Please design the pin on which a tractor's lower link carries a small plough. There are two per plough, so 1,000 a year.

Take the outer face of the hitch plate as the datum. The plate is 15.9 mm thick with a 20.5 mm hole, and there is open space behind it. The shoulder that the link's ball runs against must stand 17.5 mm out from the plate. Beyond the shoulder, ISO 730 category 1 applies: diameter 21.79 to 22 mm, and a 12 mm cross hole for the linch pin with its centre at least 39 mm from the shoulder.

With the plough shifted fully to one side, a root can pull on one pin with 9 kN, about 18 mm beyond the shoulder. The ball rubs on the pin, and it stays outdoors. It should be replaceable.

One turned piece of C45 makes the pin, the shoulder and the fixing. The working end is 21.9 mm in diameter; 8 µm of zinc brings it to about 21.92, still inside the limits. Paint would wear off under the ball. The cross hole is at 42 mm and the pin ends at 66, with a 2 mm chamfer to help the ball on.

The shoulder is the end of a 31 mm collar, 17.5 mm long. At the shoulder 9 kN × 18 mm gives about 160 MPa.

At the plate the moment is 9 kN × 35.5 mm = 320 N·m. The M20 shank should not take that alone, so a nut pulls the collar's broad foot hard against the plate. Over the foot's 15.5 mm radius this needs at least 21 kN of clamp, easy for M20. The 46 mm shank leaves 30 mm behind the plate for a washer and a full lock nut.

The model, in OpenSCAD:

```openscad
// Lower pin.

$fn = 96;

LOWER_D = 21.9;
LOWER_L = 66;
LINCH_D = 12;
LOWER_LINCH = 42;
COLLAR_D = 31;
COLLAR_L = 17.5;
SHANK_D = 20;
SHANK_L = 46;
CHAMFER = 2;

module pin() {
    top = COLLAR_L + LOWER_L;

    rotate_extrude()
        polygon([
            [0, -SHANK_L],
            [SHANK_D / 2 - CHAMFER, -SHANK_L],
            [SHANK_D / 2, -SHANK_L + CHAMFER],
            [SHANK_D / 2, 0],
            [COLLAR_D / 2, 0],
            [COLLAR_D / 2, COLLAR_L],
            [LOWER_D / 2, COLLAR_L],
            [LOWER_D / 2, top - CHAMFER],
            [LOWER_D / 2 - CHAMFER, top],
            [0, top]
        ]);
}

module linch() {
    translate([0, 0, COLLAR_L + LOWER_LINCH])
        rotate([90, 0, 0])
            cylinder(d = LINCH_D, h = COLLAR_D, center = true);
}

difference() {
    pin();
    linch();
}
```
